Two front panels meet at the middle of our housing, and their inner edges need something behind them to screw to. Positions are x from the machine's middle, y forward from its rear face, z above the bench.

The panels' rear faces lie at y = 66. Each has 4.5 mm holes 22 mm from the middle, at z = 115, 216 and 317. The top beam's underside is at z = 401, with 4.5 mm holes at x = ±12, y = 61.

The robot's tongue and cable cross from front to back under the panels and travel the whole width, so keep everything below z = 65 free. Above that, the moving cable needs the space behind y = 55. Each panel weighs about 9 N and gets wiped by hand. Mains wiring lies behind them, so they must be earthed through the frame. We make 100 machines a year.

A post from beam to base would stand in the tongue's path, so this one hangs from the beam and stops at z = 100. That is 35 mm above the cable's space and 15 mm below the lowest panel screws.

It is a piece of 60 × 10 mm flat bar in 6061-T6, 301 mm long. Only sawing, drilling and tapping are needed. The 60 mm width puts 30 mm behind each panel's edge, with the M4 threads 8 mm in from the bar's sides.

The 10 mm thickness comes from the two M4 threads in the top end. They run 14 mm deep down the middle of the bar, with 3 mm of metal on each side. The rear face then lies at y = 56, just clear of the cable. The panels' weight is no strain on it.

The six panel threads go right through. The anodising is masked where the screws must carry the earth.

The model, in CadQuery:

```python
"""Mullion, in its place in the machine. Here y points to the rear, so the brief's y = 66 is y = -66."""

import cadquery as cq

HOUSING = 68
PANEL_T = 2
BEAM_T = 15
BEAM_TOP = 416
PANEL_EDGE, PANEL_ROWS = 22, (115, 216, 317)
MULLION_W, MULLION_T, MULLION_END = 60, 10, 100
MULLION_SCREWS = [(x, PANEL_T - HOUSING + MULLION_T / 2) for x in (-12, 12)]


def both(points):
    return [(s * x, y) for s in (1, -1) for x, y in points]


top, front = BEAM_TOP - BEAM_T, HOUSING - PANEL_T

panel_holes = (
    cq.Workplane("XZ")
    .workplane(offset=front - MULLION_T)
    .pushPoints(both([(PANEL_EDGE, z) for z in PANEL_ROWS]))
    .circle(4 / 2)
    .extrude(MULLION_T)
)
screw_holes = (
    cq.Workplane("XY")
    .workplane(offset=top - 14)
    .pushPoints(MULLION_SCREWS)
    .circle(4 / 2)
    .extrude(14)
)

mullion = (
    cq.Workplane("XY", origin=(0, MULLION_T / 2 - front, MULLION_END))
    .box(MULLION_W, MULLION_T, top - MULLION_END, centered=(True, True, False))
    .cut(panel_holes)
    .cut(screw_holes)
)

result = mullion
```
